- Connects a bellows suction cup to the round spout of a fixed vacuum block.
- Spout: 21 mm outside, end face as datum. Inside is a G1/4 port with a 14.4 mm O-ring bore (15.6 mm mouth), 4.3 mm deep, then thread to 14.5 mm. O-ring 11 x 2.
- Cup, 10 mm below the datum: top face 37 mm across, a 15 mm hole through a 5.6 mm lip, then a 24 mm pocket down to 10.5 mm. The pocket's floor has a 7 mm eye.
- The cup's top must be well backed, as this mount has no spring and lands hard.
- Tool access is from below only, with the cup in place.
- Pull up to 187 N at -0.8 bar.
- Make 60 a year.

With access only through the cup, an outside hexagon is no use. A 6 mm key measures 6.9 mm over its corners and just passes the cup's 7 mm eye, so the air way itself is broached as a socket. A 7.5 mm bore from below, 19 mm deep, leads the key to it.

That leaves the outside free to back the rubber. The body widens from 26 mm at the spout to 33 mm at the cup, ending in a 2 mm rim, and so covers most of the 37 mm face.

The cup buttons over a 24 mm barb into a groove 16 mm in diameter and 5 mm wide. The groove stretches the hole by 7% and squeezes the lip by 11%. Pull-off at 187 N is to be tested. The G1/4 stud holds its O-ring in an 11.2 mm relief, with 2 mm of wall left outside the socket's corners. The part is turned from both ends in 6061-T6, so no milling is needed.

CAD program (CadQuery, mm):

```python
"""Cone nipple."""

from math import cos, radians, tan
import cadquery as cq

POINT = 118  # drill point angle
G14 = 13.16
STUD_L = 12  # G1/4 to ISO 1179-2
RELIEF_D = 11.2
RELIEF_L = 2.7
GLAND_D = 14.4
GLAND_LEAD = 1.6
GLAND_L = GLAND_LEAD + RELIEF_L
PILOT_D = GLAND_D - 0.2
KEY_AF, KEY_PILOT = 6.05, 6.1  # a socket for a 6 mm hexagon key, ISO 2936, broached in an air way
NIPPLE_H = 10
CONE_TOP_D, CONE_D, CONE_RIM = 26, 33, 2
CONE_BORE, CONE_BORE_L = 7.5, 19  # leads to its hexagon socket
GROOVE_D, GROOVE_L = 16, 5  # takes the cup's hub
BARB_D, BARB_L, BARB_LEAD = 24, 5.5, 4.5  # holds about 300 N, where a cup pulls 187 at -0.8 bar; the hub is buttoned on wet, one side first
BARB_END = -NIPPLE_H - GROOVE_L - BARB_L


def point_l(d):
    """Length of a twist drill's point."""
    return d / 2 / tan(radians(POINT / 2))


def revolved(*outline):
    """A solid of revolution about Z from (radius, z) corners."""
    return cq.Workplane("XZ").polyline(outline).close().revolve(360, (0, 0, 0), (0, 1, 0))


def male_thread(d, start, length):
    """A pipe thread from start to length, above its relief."""
    r, relief = d / 2, RELIEF_D / 2
    return revolved((0, 0), (relief, 0), (relief, start), (r, start), (r, length - r + relief), (relief, length), (0, length))


def stud():
    """A male pipe thread, with a pilot at its shoulder and the relief that holds its O-ring between them."""
    pilot = cq.Workplane("XY").circle(PILOT_D / 2).extrude(GLAND_LEAD)
    return male_thread(G14, GLAND_L, STUD_L).union(pilot)


def barb():
    """The groove and barb that a cup's hub is stretched over, below z = 0."""
    end = -GROOVE_L - BARB_L
    return revolved((0, 0), (GROOVE_D / 2, 0), (GROOVE_D / 2, -GROOVE_L), (BARB_D / 2, -GROOVE_L), (BARB_D / 2, end + BARB_LEAD), (BARB_D / 2 - BARB_LEAD, end), (0, end))


key_socket = cq.Workplane("XY").polygon(6, KEY_AF / cos(radians(30))).extrude(CONE_D, both=True)
key_pilot = cq.Workplane("XY").circle(KEY_PILOT / 2).extrude(CONE_D, both=True)
bore_end = BARB_END + CONE_BORE_L
bore = revolved((0, BARB_END), (CONE_BORE / 2, BARB_END), (CONE_BORE / 2, bore_end), (0, bore_end + point_l(CONE_BORE)))

nipple = (
    revolved((0, 0), (CONE_TOP_D / 2, 0), (CONE_D / 2, CONE_RIM - NIPPLE_H), (CONE_D / 2, -NIPPLE_H), (0, -NIPPLE_H))
    .union(stud())
    .union(barb().translate((0, 0, -NIPPLE_H)))
    .cut(key_socket)
    .cut(key_pilot)
    .cut(bore)
)

result = nipple
```
